- Takes the output of a gearbox to the front and rear axles of a small robot.
- Datum: the robot's middle, y along the shaft, positive to the rear.
- Coupling hubs, bore 8, at both ends. Their outer faces are at y = ±98, and their M4 set screws at ±94.5. The couplings take up offset.
- Two bearings, bore 8 and 5 mm wide, with inner faces at y = 61.1 and 83.1.
- Gear wheel: bore 8, hub from y = 72.1 to 83.1, driven by a square-ended key 3 x 3 x 10 centred at 77.6.
- A loose spacer, bore 8.1, from y = 61.25 to 71.95, keeps the wheel off the front bearing.
- Peak torque 4 N m, reversing; one axle may take all of it. Speed 390 rpm.
- Hubs, wheel and bearings must slide off for repair.
- 150 are needed each year.

Every seat on it is 8 mm, and the spacer keeps the wheel in place without a shoulder, so the shaft is a plain 8 mm bar, 196 mm long. Centreless grinding gives one diameter from end to end, and everything slides on from either side.

The keyway is the weak place. The core beside it is 6.2 mm, so 4 N m makes 16 x 4,000 / (π x 6.2³) = 85 MPa before the notch is counted. The key presses with 1,000 N on 10 x 1.3 mm, or 77 MPa. I take 42CrMo4 bar, already quenched and tempered, which needs no hardening after machining and so stays straight. The keyway is 13 mm long, because the cutter leaves round ends and the key's are square.

A flat 1 mm deep and 13 mm long at each end takes the set screw, so its burr stays below the bore. The rear flat runs 3 mm under the bearing and the keyway 1 mm, both on the same side; round the rest of the shaft the bearing keeps its full 5 mm.

The front end overhangs by 157 mm, yet sags less than 0.02 mm.

CAD program (OpenSCAD, mm):

```openscad
// Centre shaft, drawn along z, which is the brief's y; z = 0 is the robot's middle.

$fn = 96;

BEARING_FLANGE = 1.1;
GEAR_HUB = 11;
KEY_L = 10;
KEY_B = 3;
KEY_FLOOR = 2.2;
CASE_Y = 54;
CASE_WALL = 6;
GEARS_Y = CASE_Y + CASE_WALL + BEARING_FLANGE;
COUPLING_Y = 102;
COUPLING_HUB = [4, 11];
SHAFT_HALF = COUPLING_Y - COUPLING_HUB[0];
eps = 0.01;

// A rectangle about the origin with rounded corners.
module rounded(length, width, radius) {
    offset(r = radius) offset(delta = -radius)
        square([length, width], center = true);
}

// The floor of the keyway in a shaft of 8, for a 3 x 3 key: one size above DIN 6885's for that shaft.
module keyway(z, length = KEY_L) {
    translate([KEY_FLOOR, 0, z]) rotate([0, 90, 0])
        linear_extrude(KEY_B)
            rounded(length, KEY_B, 0.49 * KEY_B);
}

difference() {
    rotate_extrude()
        polygon([
            [0, -SHAFT_HALF], [3.5, -SHAFT_HALF], [4, 0.5 - SHAFT_HALF],
            [4, SHAFT_HALF - 0.5], [3.5, SHAFT_HALF], [0, SHAFT_HALF]
        ]);
    // flats at both ends
    for (end = [0, 1])
        mirror([0, 0, end])
            translate([3, -4, SHAFT_HALF - 13])
                cube([2, 8, 13 + eps]);
    keyway(GEARS_Y + 1.5 * GEAR_HUB, KEY_L + KEY_B);
}
```
